The last moving link but one of a welding robot swings ±130° between two cheeks 74 mm apart and holds the drive that twists the tool. Datum is the point where bend and twist axes cross at right angles. On one side, 25 mm out, a reducer's Ø38 output drives it through six M4 threads on a 17 mm circle; that reducer's fixed Ø49 nose begins 28 mm out. On the other side, 28 mm out, sits a trunnion with a Ø46 flange, a Ø28 spigot and four M3 screws on a 39 mm circle. Two greased mitre gears, Ø25.4, mesh inside, one on the twist axis and one on the bend axis toward the trunnion; each reaches 21 mm from the datum. Along the twist axis come a 12 × 28 × 8 mm bearing from 24 to 32 mm that takes 24 N of thrust, and a reducer with a Ø62 flange from 74 to 85 mm and ten M3 screws on 55.5 mm. A cap closes the front with four M4 screws at the corners of a 56 mm square. While the bend's zero is set, a Ø4 gauge pin goes through the trunnion's cheek into this link, 27.5 mm behind the datum. Peak torques are 29 N·m in bend and 23 in twist; 300 a year.

Everything in this link refers to two crossing axes, so I mill it from one block of 6061-T6. The bores on each axis are then cut in that block, and their crossing doesn't depend on a joint.

The body is 70 mm wide, which leaves 2 mm to each cheek. Its rear is round, with a 35 mm radius about the bend axis, so that end needs no extra room as it swings. The front ends square at 92 mm. There the Ø62 reducer seat leaves walls of 4 mm, and the four corners have enough metal for M4 threads.

Behind the reducer the bore steps down to the bearing's seat. A shoulder at 24 mm fixes the bearing, and a circlip groove at 32 mm holds it against the gears' thrust. The gears run beyond, where a Ø26 and a Ø28 bore cross. Two M8 × 1 holes from above reach this room, one to fill grease and one to let air out.

The model, in build123d:

```python
"""Wrist body."""

from dataclasses import dataclass
from math import cos, radians, sin, tan
from build123d import *

PITCH = {3: 0.5, 4: 0.7, 5: 0.8, 6: 1, 8: 1.25, 10: 1.5, 12: 1.75, 14: 2, 25: 1.5, 32: 1.5}
CLEAR = {3: 3.4, 4: 4.5, 5: 5.5, 6: 6.6, 8: 9, 10: 11, 12: 13, 14: 15.5, 32: 32.5}
DRILL_POINT = 140
BOND = 0.02  # room all round a bearing for its retaining compound
WAY = {"+X": (1, 0, 0), "-X": (-1, 0, 0), "+Y": (0, 1, 0), "-Y": (0, -1, 0), "+Z": (0, 0, 1), "-Z": (0, 0, -1)}
CENTRE = [(0, 0)]


def polar(r, angle, at=(0, 0)):
    return at[0] + r * cos(radians(angle)), at[1] + r * sin(radians(angle))


def ring(pcd, count, start=0, at=(0, 0)):
    return [polar(pcd / 2, start + 360 * k / count, at) for k in range(count)]


def grid(us, vs):
    return [(u, v) for u in us for v in vs]


def both(size):
    return -size, size


def point(axis, level, spot):
    """The point at a level along an axis; spot gives the other two coordinates in the order x, y, z."""
    return {"X": (level, *spot), "Y": (spot[0], level, spot[1]), "Z": (*spot, level)}[axis[-1]]


@dataclass
class Holes:
    """A pattern of like holes in the face that looks toward side. kind: drill, tap, ream, or bore (flat floor)."""

    kind: str
    side: str
    level: float
    spots: list
    d: float
    depth: float
    through: bool = False
    sunk: tuple = None  # counterbore: diameter, depth
    back: tuple = None  # spot face at the far end: diameter, depth
    lead: float = 0  # lead-in chamfer
    fine: float = 0  # the pitch, if it isn't the coarse one
    tilt: float = 0  # slanted holes: side, level and spots hold for the piece turned so far about its y

    @property
    def pitch(self):
        return (self.fine or PITCH[self.d]) if self.kind == "tap" else 0

    @property
    def mouth(self):
        return self.sunk[0] if self.sunk else self.d

    def places(self, lift=0):
        seat = lift - (self.sunk[1] if self.sunk else 0)
        return [Rot(0, -self.tilt, 0) * Plane(point(self.side, self.level, s), z_dir=WAY[self.side]).offset(seat).location for s in self.spots]

    def drilled(self):
        """The drill's diameter, and the depth that its full diameter reaches."""
        d, more = {"tap": (self.d - self.pitch + 0.01, 3 * self.pitch), "ream": (self.d - (0.1 if self.d < 5 else 0.2 if self.d < 13 else 0.5), 1)}.get(self.kind, (self.d, 0))
        return round(d, 1) if more else d, self.depth + (0 if self.through else more)


ZERO_KEY = 4
PLUG_PITCH = 1
FLAT_OUTPUT = 38
FLAT_NOSE = 49
FLAT_FLANGE = 62
FLAT_TO = 28
FLAT_CASE_SPOTS, FLAT_OUTPUT_SPOTS = ring(55.5, 10), ring(17, 6)
BEND_Y = -25
TWIST_X = 102
CHEEK_Y = 37
WRIST_MOTOR_Y = 38
FAR_SHIFT = 16  # from WRIST_MOTOR_Y out to the outer face of the trunnion's cheek, which the gauge pin goes through
FAR_FLOOR = WRIST_MOTOR_Y + FAR_SHIFT
TWIST_BEARING = (12, 28, 8)
FORK_ZERO = Holes("ream", "+Y", FAR_FLOOR, [(-27.5, 0)], ZERO_KEY, FAR_FLOOR - CHEEK_Y, True)
BODY_HALF = 35
BODY_END = 92
BODY_EDGE = 5
CAP_SPOTS = grid(both(28), both(28))
TRUNNION_SEAT, TRUNNION_SPOTS = 28, ring(39, 4, 45)
BODY_NEAR = [Holes("bore", "-Y", -BODY_HALF, CENTRE, FLAT_NOSE + 2, 8, lead=0.5), Holes("bore", "-Y", BEND_Y - 2, CENTRE, FLAT_OUTPUT, 2, lead=0.3),
             Holes("drill", "-Y", BEND_Y, FLAT_OUTPUT_SPOTS, CLEAR[4], 6, True)]
BODY_FAR = [Holes("bore", "+Y", BODY_HALF, CENTRE, 47, BODY_HALF - TRUNNION_SEAT, lead=0.5), Holes("bore", "+Y", TRUNNION_SEAT, CENTRE, 28, TRUNNION_SEAT - BEND_Y - 6, lead=0.5),
            Holes("tap", "+Y", TRUNNION_SEAT, TRUNNION_SPOTS, 3, 7), Holes("ream", "+Y", BODY_HALF, FORK_ZERO.spots, ZERO_KEY, 6)]
TWIST_SHOULDER = 32
COUPLING_ROOM = 36
TWIST_SEAT = TWIST_SHOULDER - TWIST_BEARING[2]  # the bearing stops here, which sets the mitre gear on its apex
BODY_FRONT = [Holes("bore", "+X", BODY_END, CENTRE, FLAT_FLANGE, BODY_END - TWIST_X + FLAT_TO, lead=0.5), Holes("bore", "+X", TWIST_X - FLAT_TO, CENTRE, 48, TWIST_X - FLAT_TO - COUPLING_ROOM),
              Holes("bore", "+X", COUPLING_ROOM, CENTRE, TWIST_BEARING[1] + 2 * BOND, COUPLING_ROOM - TWIST_SEAT, lead=0.5),
              Holes("tap", "+X", TWIST_X - FLAT_TO, [(v, u) for u, v in FLAT_CASE_SPOTS], 3, 7), Holes("tap", "+X", BODY_END, CAP_SPOTS, 4, 10)]
MITRE_ROOM = Holes("bore", "+X", TWIST_SEAT, CENTRE, 26, TWIST_SEAT - 2)
BODY_PLUGS = Holes("tap", "+Z", BODY_HALF, [(17, 0), (0, -12)], 8, 24, True, fine=PLUG_PITCH)  # grease inlet and vent of the mitre gears
BORE_GROOVE = (14.7, TWIST_SHOULDER, 1.3)


def across(axis, level):
    """A sketch plane square to an axis, whose coordinates are the other two. The one across Y looks toward -y."""
    return {"X": Plane.YZ.offset(level), "Y": Plane.XZ.offset(-level), "Z": Plane.XY.offset(level)}[axis]


def figure(corners):
    """A polygon. A third number rounds that corner, or chamfers it if negative."""
    with BuildSketch() as sketch:
        Polygon(*[c[:2] for c in corners], align=None)
        for u, v, size in (c for c in corners if len(c) == 3):
            corner = sketch.vertices().sort_by_distance((u, v, 0))[0]
            if size > 0:
                fillet(corner, size)
            else:
                chamfer(corner, -size)
    return sketch.sketch


def prism(sketch, axis, start, end, draft=0, mode=Mode.ADD):
    """Extrudes a sketch along an axis from one level to another; draft narrows it on the way."""
    for face in (across(axis, start) * sketch).faces():
        way = Vector(WAY["+" + axis]) * (1 if end > start else -1)
        extrude(face if face.normal_at().dot(way) > 0 else -face, abs(end - start), taper=draft, mode=mode)


def turned(corners, on=Plane.XY, mode=Mode.ADD):
    """Revolves a half section of (radius, height) about a plane's normal."""
    revolve(Plane(on.origin, on.x_dir, -on.y_dir) * figure(corners), Axis(on.origin, on.z_dir), mode=mode)


def along_x(at=(0, 0)):
    return Plane((0, *at), (0, 0, 1), (1, 0, 0))


def cut(*patterns):
    """Cuts patterns of holes, each with its lead-in, counterbore, drill point and spot face."""
    tools = []
    for holes in patterns:
        r, (core, deep) = holes.d / 2, holes.drilled()
        mouth = holes.mouth / 2
        wall = [(mouth + holes.lead, 0), (mouth, -holes.lead)] if holes.lead else [(mouth, 0)]
        if holes.sunk:
            wall += [(mouth, -holes.sunk[1]), (r, -holes.sunk[1])]
        wall.append((r, -holes.depth))
        if holes.back:
            wall += [(holes.back[0] / 2, -deep), (holes.back[0] / 2, -deep - holes.back[1])]
        elif core < holes.d and not holes.through:
            wall += [(core / 2, -holes.depth), (core / 2, -deep)]
        tip = 0 if holes.through or holes.kind == "bore" else core / 2 / tan(radians(DRILL_POINT / 2))
        with BuildPart(mode=Mode.PRIVATE) as tool:
            turned([(0, 0), *wall, (0, wall[-1][1] - tip)])
        tools += [place * tool.part for place in holes.places(holes.sunk[1] if holes.sunk else 0)]
    add(tools, mode=Mode.SUBTRACT)


def body_outline(end=BODY_END):
    with BuildSketch() as sketch:
        add(figure([(0, -BODY_HALF), (end, -BODY_HALF), (end, BODY_HALF), (0, BODY_HALF)]))
        Circle(BODY_HALF)
    return sketch.sketch


def groove_section(groove, side=1):
    """The half section of a circlip's groove, which is open outward on a shaft and, with side -1, inward in a bore."""
    r, z, width = groove
    return [(r, z), (r + side, z), (r + side, z + width), (r, z + width)]


with BuildPart() as body:
    prism(body_outline(), "Y", -BODY_HALF, BODY_HALF)
    fillet([e for f in body.faces().filter_by(Axis.Y) for e in f.edges() if e.center().X < BODY_END - 1], BODY_EDGE)
    cut(*BODY_NEAR, *BODY_FAR, *BODY_FRONT, MITRE_ROOM, BODY_PLUGS)
    turned(groove_section(BORE_GROOVE, -1), along_x(), Mode.SUBTRACT)

result = body.part
```
